This is the fixed half of a plug-in arm joint on a drone. Datum: its inner end face, z outward along the arm.

- Body nose, 1 mm aluminium: bore 44.5, outside 46.5, edge at z 57.4, with a 2.6 hole for a 2.5 x 3 grooved pin at z 50, underneath.
- A plate against the inner end has two M3 screws at radius 15, at 45 and 225 degrees clockwise from vertical, looking outward.
- Arm spigot: 35.94 across, from z 12 to 72, where its 42.6 flange seats. An O-ring on it seals in the bore.
- A collar with an M45 x 1.5 thread reaches in to z 60.
- Connector: a 17.6 body; its flange seats at z 4, with two M2.5 screws 13 each side of the axis.
- The arm's 5 mm key pin, at radius 13, passes the inner end: above the axis on half the arms, below on the rest. One part must serve both.
- Load: 75 N upward at z 490. Rain.
- 1,200 a year.

Nearly every surface is round and must run true with the bore, so the sleeve is turned from 6061-T6 bar and anodised. Bore, mouth and thread come from one chucking.

The 36 mm bore runs from a 4 mm web to the mouth at z 72, where a cone leads the O-ring in. A land 44.3 across and 16 long is bonded in the nose with a gap of 0.1. A thin flange behind it covers the nose's edge, and an undercut ends the M45 thread.

Between land and inner end the wall is only 1.2. The moment there is at most 26 N m on a section modulus of 1,265 mm³, about 20 MPa.

The web takes the connector, the screws and a countersunk 5.1 hole for the key. For the other hand the sleeve is turned half a turn: the screw holes repeat, and a second pin hole opposite the first meets the nose's hole. Both are blind, so the bore stays sealed.

The model, in build123d:

```python
"""Sleeve."""

from math import cos, radians, sin
from build123d import *

BOND = 0.1  # adhesive gap
WALL = 1
NOSE, NOSE_R = 344.4, 23.25
NOSE_GAP = 0.6  # adhesive between the trimmed nose and the sleeve's flange
NOSE_BORE = 2 * (NOSE_R - WALL)
THREAD_D = 45
FIT_D = 36
FIT_L = 60
MOUTH, WEB, PLUG_GAP, SLEEVE_D, LAND_L, SLEEVE_FLANGE_T, UNDERCUT_D, UNDERCUT_W = 359, 4, 8, 38.4, 16, 1.5, 42.8, 2.5
BULKHEAD_SCREW_R = 15
SLEEVE_PIN_D = 2.5
SLEEVE_PIN_L = 3
SLEEVE_PIN_STATION = NOSE + NOSE_GAP - LAND_L / 2
SLEEVE_L = WEB + PLUG_GAP + FIT_L
SLEEVE_STATION = MOUTH - SLEEVE_L
INSERT_D = 18
INSERT_SCREW_Y = 13
KEY_D = 5
KEY_R = 13
EDGE_BREAK = 0.3
DOWN = (Align.CENTER, Align.CENTER, Align.MAX)
CUT = Mode.SUBTRACT


def polar(radius, angles):
    return [(radius * cos(radians(a)), radius * sin(radians(a))) for a in angles]


INSERT_HOLES = [(0, INSERT_SCREW_Y), (0, -INSERT_SCREW_Y)]
BULKHEAD_HOLES = polar(BULKHEAD_SCREW_R, (45, 225))
ALONG = Rot(0, 90, 0)  # turns a hole's axis from z to x, square to the arm


def radial(radius, z, *angles):
    """Places on a round piece's side that face outward."""
    return [Rot(0, 0, a) * Pos(radius, 0, z) * ALONG for a in angles]


def half_section(*points):
    """Half the section of a round piece, as (radius, height) points."""
    with BuildSketch(Plane.XZ, mode=Mode.PRIVATE) as section:
        with BuildLine():
            Polyline(*points, close=True)
        make_face()
    return section.sketch


LAND_R, SHOULDER_Z = NOSE_BORE / 2 - BOND, NOSE + NOSE_GAP - SLEEVE_STATION
UNDERCUT_Z = SHOULDER_Z + SLEEVE_FLANGE_T
THREAD_Z = UNDERCUT_Z + UNDERCUT_W
SLEEVE_SHANK = [(SLEEVE_D / 2 - 0.5, 0), (SLEEVE_D / 2, 0.5), (SLEEVE_D / 2, SHOULDER_Z - LAND_L - 3), (LAND_R, SHOULDER_Z - LAND_L), (LAND_R, SHOULDER_Z),
                (NOSE_R - EDGE_BREAK, SHOULDER_Z), (NOSE_R, SHOULDER_Z + EDGE_BREAK)]
SLEEVE_FLANGE = [(NOSE_R, UNDERCUT_Z - EDGE_BREAK), (NOSE_R - EDGE_BREAK, UNDERCUT_Z)]
SLEEVE_THREAD = [(UNDERCUT_D / 2, UNDERCUT_Z), (UNDERCUT_D / 2, THREAD_Z), (THREAD_D / 2, THREAD_Z), (THREAD_D / 2, SLEEVE_L - 1), (THREAD_D / 2 - 1, SLEEVE_L)]
SLEEVE_PIN_HOLES = radial(LAND_R, SLEEVE_PIN_STATION - SLEEVE_STATION, 0, 180)  # one for each hand
SLEEVE_INSIDE = [(FIT_D / 2 + 0.8, SLEEVE_L), (FIT_D / 2, SLEEVE_L - 2), (FIT_D / 2, WEB), (INSERT_D / 2, WEB), (INSERT_D / 2, 0)]

with BuildPart() as sleeve:
    revolve(half_section(*SLEEVE_SHANK, *SLEEVE_FLANGE, *SLEEVE_THREAD, *SLEEVE_INSIDE), Axis.Z)
    with Locations((KEY_R, 0, WEB)):
        Hole(KEY_D / 2 + 0.05, WEB)
        Cone(KEY_D / 2, KEY_D / 2 + 1, 1, align=DOWN, mode=CUT)
    for spots, d in ((INSERT_HOLES, 2.5), (BULKHEAD_HOLES, 3)):
        with Locations([(x, y, WEB) for x, y in spots]):
            Hole(d / 2, WEB)
    with Locations(SLEEVE_PIN_HOLES):
        Hole(SLEEVE_PIN_D / 2, SLEEVE_PIN_L - WALL)

result = sleeve.part
```
